A worm wheel in an oscillating sander drives the stroke through two links, one on each side. This pin joins wheel and links. Distances are from the wheel's middle plane.

- Wheel: bronze, with a 7.98 mm hole right through, 19.05 mm off its axis. Its end faces lie 23.8 mm out.
- Links: each fills the space from 24 to 30 mm out, and has a PTFE-lined bush of 8.05 mm bore.
- The pin turns with the wheel, 75 times a minute, inside the bushes.
- The stroke takes up to 330 N. As the links lean up to 13 degrees, each pulls with 170 N.
- The links must not wander off, but must come off for service.
- It works in a closed gear case, in oil and oil mist, for hours at a time.
- Yearly need: 1,500.

The pin must sit fast in the wheel and run freely in two bushes. One diameter does both: 8 mm is 0.02 mm tight in the wheel's hole and 0.05 mm loose in the bushes. With no steps, the pin can be pressed in from either side and ground centreless.

Strength is no problem. Each link pulls 3.2 mm outside the wheel's face, so bending is 170 × 3.2 / 50.3 = 11 MPa. The bushes carry 170 / (8 × 6) = 3.5 MPa. What counts is the surface, because a soft or rough pin would wear the PTFE lining. I use C45, turned, hardened to 54 HRC and then ground.

E-clips keep the links on and come off with a simple tool. Their grooves are 6 mm across at the floor and start 30.1 mm out, 0.1 mm beyond the links, where the pin carries no bending. Another 2.2 mm of pin backs each groove, which makes it 66.2 mm long.

CAD program (OpenSCAD, mm):

```openscad
// Crank pin.

$fn = 96;

LINK_T = 6;
LINK_X = 24;
PIN_D = 8;

CRANK_GROOVE = [6, LINK_X + LINK_T + 0.1, LINK_X + LINK_T + 0.9];  // DIN 6799: diameter, from, to

// Revolves [diameter, z] points about the z axis.
module turned(profile) {
    rotate_extrude()
        polygon([for (p = profile) [p[0] / 2, p[1]]]);
}

groove_d = CRANK_GROOVE[0];
start = CRANK_GROOVE[1];
end = CRANK_GROOVE[2];
half = [
    [PIN_D, start], [groove_d, start], [groove_d, end], [PIN_D, end],
    [PIN_D, end + 1.7], [PIN_D - 1, end + 2.2], [0, end + 2.2]
];

turned(concat([for (i = [len(half) - 1 : -1 : 0]) [half[i][0], -half[i][1]]], half));
```
